- The upper half of the housing for a drone's slide-in lithium battery. It meets the lower half on the plane z = 0 and is never opened again.
- Datum: x from the pack's inner end. Cells fill x = 5 to 116, 63 wide, up to z = 16.2. The stack is 36 high and may swell by a tenth; a failing cell must be able to vent.
- The bay is 68.4 wide and leaves 21.5 above z = 0 in its mouth, from x = 79 outward, and 23 further in. The pack may enter several millimetres off line.
- From x = 103 to 127 the pack widens to an 82 mm head, centred on y = 5. A face plate closes it at x = 127.
- Circuit board, 1.6 thick, at x = 120.4 to 122. Plug, 6.6 x 22, through the head's inner wall at y = 40.5.
- The lower half has a locating tongue 0.6 thick and 1 high.
- The pack locks by hand into bay windows that end at x = 97.8, 22 high, in walls 45.2 either side of the head's centre line.
- 12,000 a year; flame-retardant.

PC-ABS in a V0 grade answers the fire demand, welds well to a lower half of the same plastic and is tough enough for living latches. The shell is moulded with its parting at the weld seam.

Its top stands at 21.3 mm, just under the roof of the bay's mouth. With a 1.4 mm wall that leaves 3.7 mm above the cells, against the 3.6 they may swell. Three slots near the inner end, where the bay leaves 1.7 mm above the shell, let gas out. The nose is chamfered over 4 mm, 2.5 at the sides and 2 on top, so it finds the bay.

Each latch is an arm about 26 mm long and 1.6 thick, rooted at the front, with ribbed grips for the fingers. Its hook must give 1.6 mm to pass the wall: 1.5 x 1.6 x 1.6 / 26² = 0.6 % strain as the pack goes in. To free it, fingers press the grips, about 10 mm from the root, and bend the arm more for the same 1.6 mm at the hook: 3 x 1.6 x 1.6 / (10 x (3 x 26 - 10)) = 1.1 %. PC-ABS takes about 1.5 % at every change.

Two ridges form a 1.7 mm groove that holds the board without screws. A groove along the rim takes the lower half's tongue.

The part in build123d (millimetres):

```python
"""Upper pack shell. Here x counts from the middle of the drone: the pack's inner end, the brief's datum, is at x = 64."""

import math
from functools import cache
from build123d import *

DRAFT = 0.6
PCB_T = 1.6
HEAD_SHIFT = 5
NOSE_RUN = 4
NOSE_SIDE = 2.5
NOSE_RISE = 2
CATCH_X, HOOK_TIP = 161.8, 46.8
PACK_IN, PACK_HALF, PACK_H, PACK_WALL = 64, 33.8, 42.6, 1.4
HEAD_IN = 167
HEAD_OUT = 191
HEAD_HALF = 41
PLUG_Y = 40.5
PLUG_W = 6.6
PLUG_H = 22
BMS_W = 78.4
BMS_GAP = 5
BMS_RIDGE = 1.8
BMS_RIDGE_T = 0.9
X = Vector(1, 0, 0)
Z = Vector(0, 0, 1)
SUB = Mode.SUBTRACT


def outline(points, radius=0, plane=Plane.XY):
    """A polygon on a plane, its corners rounded."""
    area = sum(a[0] * b[1] - a[1] * b[0] for a, b in zip(points, [*points[1:], points[0]]))
    with BuildSketch(plane) as sketch:
        Polygon(*(points if area > 0 else points[::-1]), align=None)
        if radius:
            fillet(sketch.vertices(), radius)
    return sketch.sketch


def mirrored(half):
    """A whole outline from the half of it that has y > 0."""
    return [*half, *[(x, -y) for x, y in reversed(half)]]


def block(x0, x1, y0, y1, z0, z1, mode=Mode.ADD):
    with Locations(((x0 + x1) / 2, (y0 + y1) / 2, (z0 + z1) / 2)):
        Box(abs(x1 - x0), abs(y1 - y0), abs(z1 - z0), mode=mode)


def drafted(x0, x1, y0, y1, z0, z1, angle=DRAFT, radius=0, mode=Mode.ADD):
    """A block that narrows from z0 toward z1."""
    base = outline([(x0, y0), (x1, y0), (x1, y1), (x0, y1)], radius, Plane.XY.offset(z0))
    extrude(base, abs(z1 - z0), dir=(0, 0, math.copysign(1, z1 - z0)), taper=angle, mode=mode)


def pack_body(inset=0.0, front=HEAD_OUT):
    """The upper half of the pack, or of the room in it."""
    half, low, high = PACK_HALF - inset, HEAD_SHIFT - HEAD_HALF + inset, HEAD_SHIFT + HEAD_HALF - inset
    back, step, top = PACK_IN + inset, HEAD_IN + inset, PACK_H / 2 - inset
    run = NOSE_RUN - 0.7 * inset
    side, rise = (size * run / NOSE_RUN for size in (NOSE_SIDE, NOSE_RISE))
    plan = [(back, side - half), (back + run, -half), (step, -half), (step, low), (front, low), (front, high), (step, high), (step, half), (back + run, half), (back, half - side)]
    with BuildPart() as body:
        extrude(outline(plan), top, dir=Z, taper=DRAFT)
        extrude(outline([(back, top - rise), (back + run, top), (back, top)], plane=Plane.XZ), PACK_HALF, both=True, mode=SUB)
    return body.part


@cache
def half_shell():
    latch = [(HEAD_OUT, HEAD_HALF - 1), (HEAD_OUT, 46.5), (HEAD_IN + 1.5, 46.5), (HEAD_IN, 45), (CATCH_X, 45), (CATCH_X, HOOK_TIP),
             (CATCH_X - 1, HOOK_TIP), (CATCH_X - 5, 44.6), (CATCH_X - 5, 43.4), (HEAD_IN + 0.6, 43.4), (HEAD_IN + 2.1, 44.9), (HEAD_OUT - 3, 44.9), (HEAD_OUT - 3, HEAD_HALF - 1)]
    with BuildPart() as shell:
        add(pack_body())
        add(pack_body(PACK_WALL, HEAD_OUT + 2), mode=SUB)
        for side in (1, -1):  # springy latches with ribbed grips
            extrude(outline([(x, HEAD_SHIFT + side * y) for x, y in latch]), 10, dir=Z, taper=DRAFT)
            for x in range(HEAD_IN + 3, HEAD_OUT - 5, 3):
                drafted(x, x + 1.5, *sorted((HEAD_SHIFT + side * 45.5, HEAD_SHIFT + side * 47.3)), 0, 9.5)
        notch = mirrored([(0, PLUG_W / 2 + 0.15), (PLUG_H / 2 + 0.05, PLUG_W / 2 + 0.03)])
        extrude(outline([(PLUG_Y + y, z) for z, y in notch], plane=Plane.YZ.offset(HEAD_IN - 1)), 3, dir=X, mode=SUB)
        for x in (HEAD_OUT - BMS_GAP + 0.05, HEAD_OUT - BMS_GAP - PCB_T - 0.05 - BMS_RIDGE_T):
            drafted(x, x + BMS_RIDGE_T, HEAD_SHIFT - BMS_W / 2 + 3, HEAD_SHIFT + BMS_W / 2 - 3, PACK_H / 2 - PACK_WALL, PACK_H / 2 - PACK_WALL - BMS_RIDGE, 2)
        for field in ([(76, -26), (146, -26), (76, 20)], [(154, 26), (84, 26), (154, -20)]):  # shallow fields
            extrude(outline(field, 3, Plane.XY.offset(PACK_H / 2)), 0.3, dir=-Z, mode=SUB)
    return shell.part


def seam(play=0.0):
    """The tongue that locates the shells on each other for the weld"""
    half = PACK_HALF - 0.8 + play
    with BuildPart() as tongue:
        block(PACK_IN + NOSE_RUN + 1 - play, HEAD_IN - 2 + play, -half, half, 0, 1 + 2 * play)
        block(PACK_IN + 0.8 - play, HEAD_IN - 2, NOSE_SIDE + 2 - half, half - NOSE_SIDE - 2, 0, 1 + 2 * play)
        add(pack_body(PACK_WALL + play), mode=SUB)
    return tongue.part


with BuildPart() as shell:
    add(half_shell())
    add(seam(0.05), mode=SUB)
    for y in (-16, 0, 16):  # vents for a gassing cell
        block(PACK_IN + 6, PACK_IN + 7.4, y - 5, y + 5, PACK_H / 2 - PACK_WALL, PACK_H / 2, SUB)

result = shell.part
```
